The wheel head slides up and down inside the grinder's column and carries the spindle cartridge out through a window in front. Measure back from the wheel's rear face and out from the spindle's axis.

- **Cartridge:** 76 across, from 34 to 355, slid in from behind. Its bearings lie at 37 to 83 and 252 to 298.
- **Ways:** front faces at 203, backs at 223, 106 apart, reaching 80 out. They are 530 long, for 350 of travel. A taper gib takes up side play, and flat gibs in a bolted keeper run on the fronts.
- **Elevating nut:** 30 across, 62 left, at 243, fed from below. Oil drips from above.
- **Wheel guard:** bolts on at 66.
- **Room:** the window is 102 wide, the column 208 inside, closed at 365 but for a like window, through which the cartridge goes in.

The wheel, 12.7 wide, pushes up with 120 N. Cuts are 0.01 mm, so stiffness counts. Dust in front, oil inside. 300 a year.

Stiffness from wheel to ways governs, so tube, slide and rear barrel are one casting in GJL-300, with the sliding faces milled and the 76 mm bore cut right through.

The tube is 94 across, which leaves 4 each side in the window. Taken as reaching the wheel, it bends by 120 x 209³ / (3 x 120,000 x 2.19 million) = 0.0014 mm, a seventh of a cut.

Two wings bear on the backs of the ways. They are 180 high, all that 530 of way less 350 of travel allows, to resist tipping. A tongue runs between the ways, with its right side sloped for the gib and its front tapped for the keeper.

The nut sits in the left wing. A gutter on top leads the dripping oil to it, and grooves spread oil over both sliding faces.

Three M8 set screws from above hold the cartridge, at 115, 160 and 335. Each is over 30 from a bearing, so they don't squeeze the races.

The model, in FreeCAD:

```python
"""Head. Its wings bear on the backs of the ways, its tongue runs between them, and its tube carries the cartridge."""

import math
import FreeCAD as App
import Part
from FreeCAD import Vector

UP = Vector(0, 0, 1)
DOWN = Vector(0, 0, -1)
RIGHT = Vector(1, 0, 0)
BACK = Vector(0, 1, 0)
SIDES = (-1, 1)
PITCH = {3: 0.5, 4: 0.7, 5: 0.8, 6: 1, 8: 1.25, 10: 1.5, 12: 1.75, 16: 2}
WAY_PLAY = 0.04
FEED_D = 20
COLUMN_Y = 225
WAY_FRONT, WAY_BACK, WAY_IN, WAY_OUT = -22, -2, 53, 80
HEAD_HALF = 90
LIFT_X = -62
LIFT_Y = 18
WAY_OIL_X = 72
SCREW_PORT = (LIFT_X + 10, LIFT_Y + 12)
TUBE_D, TUBE_FRONT, HEAD_BACK = 94, 66, 355
TUBE_RIB, TUBE_BLEND, TUBE_BLANK = 30, 25, 99
SLEEVE_D = 76
KEEPER_HOLES = [(s * x, k * z) for x, z in ((36, 45), (10, 76)) for s in SIDES for k in SIDES]
GIB_THICK = 6.8
GIB_THIN = 3.2
GIB_SEAT = 76
GIB_TRAVEL = 15
GIB_SCREW_X = 27
GIB_PULL_Y = 4.25
SLEEVE_SCREWS = (115, 160, 335)
LIFT_NUT_D = 30
LIFT_NUT_L = 28
LIFT_NUT_HOLES = [(30, s * 10) for s in SIDES]
GUARD_CIRCLE = 85


def ring(d, count, start=0):
    angles = [math.radians(start + 360 * k / count) for k in range(count)]
    return [(d / 2 * math.cos(a), d / 2 * math.sin(a)) for a in angles]


def holes(places, way, d, depth):
    return [Part.makeCylinder(d / 2, depth, Vector(*at), way) for at in places]


def blind_threads(places, way, d, depth):
    """What drill and tap take out; the tap drill runs three pitches deeper."""
    threads = holes(places, way, d, depth)
    drills = holes(places, way, round(d - PITCH[d], 1), depth + 3 * PITCH[d])
    return [thread.fuse(drill) for thread, drill in zip(threads, drills)]


def tube_section(y):
    """The head's tube: round, with a flat rib blended in on top."""
    r, half, blend = TUBE_D / 2, TUBE_RIB / 2, TUBE_BLEND
    corner, reach = math.hypot(half, r), r + blend
    turn = math.atan2(half, r) + math.acos((reach**2 + corner**2 - blend**2) / (2 * reach * corner))
    left, right = [Vector(s * r * math.sin(turn), y, r * math.cos(turn)) for s in SIDES]
    rib_left, rib_right = [Vector(s * half, y, r) for s in SIDES]

    def blend_arc(start, end, side):
        centre = Vector(side * reach * math.sin(turn), y, reach * math.cos(turn))
        toward = ((start + end) * 0.5 - centre).normalize()
        return Part.Arc(start, centre + toward * blend, end).toShape()

    return Part.Face(Part.Wire([
        Part.Arc(left, Vector(0, y, -r), right).toShape(),
        blend_arc(right, rib_right, 1),
        Part.makeLine(rib_right, rib_left),
        blend_arc(rib_left, left, -1),
    ]))


TONGUE_FRONT, SLIDE_FACE = COLUMN_Y + WAY_FRONT - WAY_PLAY, COLUMN_Y + WAY_BACK
GIB_Y = SLIDE_FACE - 10


def gib_face(z):
    return WAY_IN - (GIB_THICK + GIB_THIN) / 2 - (GIB_THICK - GIB_THIN) * z / (2 * HEAD_HALF)


TONGUE = [(WAY_PLAY - WAY_IN, -HEAD_HALF), (gib_face(-HEAD_HALF), -HEAD_HALF), (gib_face(HEAD_HALF), HEAD_HALF), (WAY_PLAY - WAY_IN, HEAD_HALF)]
LIFT_AXIS = (LIFT_X, COLUMN_Y + LIFT_Y)
GIB_THREAD = ([(GIB_SCREW_X, GIB_Y + GIB_PULL_Y, GIB_SEAT - GIB_TRAVEL)], DOWN, 5, 25)
GUTTER_END, GUTTER_W, GUTTER_DEPTH = (SCREW_PORT[0], COLUMN_Y + SCREW_PORT[1]), 12, 3  # catches the oil that drips from above and leads it to the nut
GUARD_BOLTS = ring(GUARD_CIRCLE, 4, 45)
GUARD_THREADS = ([(x, TUBE_FRONT, z) for x, z in GUARD_BOLTS], BACK, 5, 14)
WING_GROOVE, WING_CUTTER, CROSS_GROOVES, CROSS_GROOVE_D = (4, 1), 32, (-60, 0, 60), 8  # groove: width, depth


def barrel_outline(y, inset=0):
    x, z, r = 52 - inset, 56 - inset, 30 - inset
    d = r * (1 - math.sqrt(0.5))

    def line(a, b):
        return Part.makeLine(Vector(a[0], y, a[1]), Vector(b[0], y, b[1]))

    def arc(a, b, c):
        return Part.Arc(*[Vector(u, y, v) for u, v in (a, b, c)]).toShape()

    return Part.Wire([
        line((r - x, -z), (x - r, -z)),
        arc((x - r, -z), (x - d, d - z), (x, r - z)),
        line((x, r - z), (x, z - r)),
        arc((x, z - r), (x - d, z - d), (x - r, z)),
        line((x - r, z), (r - x, z)),
        arc((r - x, z), (d - x, z - d), (-x, z - r)),
        line((-x, z - r), (-x, r - z)),
        arc((-x, r - z), (d - x, d - z), (r - x, -z)),
    ])


def cast_head():
    """The wings and the barrel behind them; their sides stay as cast."""
    back = SLIDE_FACE + 42
    draft = math.tan(math.radians(1))
    far = WAY_OUT - (back - SLIDE_FACE) * draft
    points = [(-WAY_OUT, SLIDE_FACE), (WAY_OUT, SLIDE_FACE), (far, back), (-far, back), (-WAY_OUT, SLIDE_FACE)]
    wings = Part.Face(Part.makePolygon([Vector(x, y, -HEAD_HALF) for x, y in points])).extrude(UP * (2 * HEAD_HALF))
    wings = wings.makeFillet(6, [e for e in wings.Edges if e.BoundBox.YMin > back - 0.1 and e.BoundBox.ZLength > HEAD_HALF])
    barrel = Part.makeLoft([barrel_outline(back), barrel_outline(HEAD_BACK, (HEAD_BACK - back) * draft)], True, True)
    body = wings.fuse(barrel).removeSplitter()
    root = [e for e in body.Edges if all(abs(v.Y - back) < 0.001 and abs(v.X) < 60 for v in e.Vertexes)]
    return body.makeFillet(8, root)


head = tube_section(TUBE_FRONT).extrude(BACK * (TONGUE_FRONT - TUBE_FRONT))
nose = (TUBE_BLANK - TUBE_D) / 2 + 1
blank = Part.makeCone(TUBE_D / 2 - 1, TUBE_BLANK / 2, nose, Vector(0, TUBE_FRONT, 0), BACK)
blank = blank.fuse(Part.makeCylinder(TUBE_BLANK / 2, SLIDE_FACE - TUBE_FRONT - nose, Vector(0, TUBE_FRONT + nose, 0), BACK))
head = head.common(blank).removeSplitter()
head = head.cut(blind_threads(*GUARD_THREADS))

# inside the column
tongue = Part.Face(Part.makePolygon([Vector(x, TONGUE_FRONT, z) for x, z in TONGUE + TONGUE[:1]]))
tongue = tongue.extrude(BACK * (SLIDE_FACE - TONGUE_FRONT))
head = cast_head().fuse(tongue).removeSplitter().fuse(head).removeSplitter()

for s in SIDES:
    floor = SLIDE_FACE + WING_GROOVE[1]
    low = CROSS_GROOVES[0] - WING_CUTTER / 2
    groove = Part.makeBox(WING_GROOVE[0], 40, 2 * HEAD_HALF - low, Vector(s * WAY_OIL_X - WING_GROOVE[0] / 2, floor - 40, low))
    groove = groove.makeFillet(WING_CUTTER / 2, [e for e in groove.Edges if e.BoundBox.YMin > floor - 0.1 and e.BoundBox.ZMax < low + 0.1])
    head = head.cut(groove).removeSplitter()
    cross = holes([(s * (WAY_IN + 4), floor - CROSS_GROOVE_D / 2, z) for z in CROSS_GROOVES], RIGHT * s, CROSS_GROOVE_D, WAY_OUT)
    head = head.cut(cross).removeSplitter()

head = head.cut(holes([(0, TUBE_FRONT, 0)], BACK, SLEEVE_D, HEAD_BACK))

notch_x, notch_z = GIB_SCREW_X - 9, GIB_SEAT - GIB_TRAVEL
notch = Part.makeBox(WAY_IN + 10 - notch_x, SLIDE_FACE - TONGUE_FRONT + 10, HEAD_HALF - notch_z, Vector(notch_x, TONGUE_FRONT - 10, notch_z))
notch = notch.makeFillet(5, [e for e in notch.Edges if e.BoundBox.XMax < notch_x + 0.1 and e.BoundBox.YMin > SLIDE_FACE - 0.1])
head = head.cut(notch).removeSplitter()

head = head.cut(blind_threads(*GIB_THREAD))
head = head.cut(blind_threads([(x, TONGUE_FRONT, z) for x, z in KEEPER_HOLES], BACK, 6, 13))
head = head.cut(holes([(0, y, 0) for y in SLEEVE_SCREWS], UP, 8, 60))

start, end = [Vector(x, y, HEAD_HALF) for x, y in (LIFT_AXIS, GUTTER_END)]
along = (end - start).normalize() * (GUTTER_W / 2)
across = UP.cross(along)
gutter = Part.Face(Part.Wire([
    Part.makeLine(start - across, end - across),
    Part.Arc(end - across, end + along, end + across).toShape(),
    Part.makeLine(end + across, start + across),
    Part.Arc(start + across, start - along, start - across).toShape(),
]))
head = head.cut(gutter.extrude(DOWN * GUTTER_DEPTH))

head = head.cut(holes([(*LIFT_AXIS, -HEAD_HALF)], UP, FEED_D + 5, 2 * HEAD_HALF))
head = head.cut(holes([(*LIFT_AXIS, -HEAD_HALF)], UP, LIFT_NUT_D, LIFT_NUT_L + 2))
head = head.cut(blind_threads([(LIFT_AXIS[0] + x, LIFT_AXIS[1] + y, -HEAD_HALF) for x, y in LIFT_NUT_HOLES], UP, 6, 15))

result = head.removeSplitter()
Part.show(result)
```
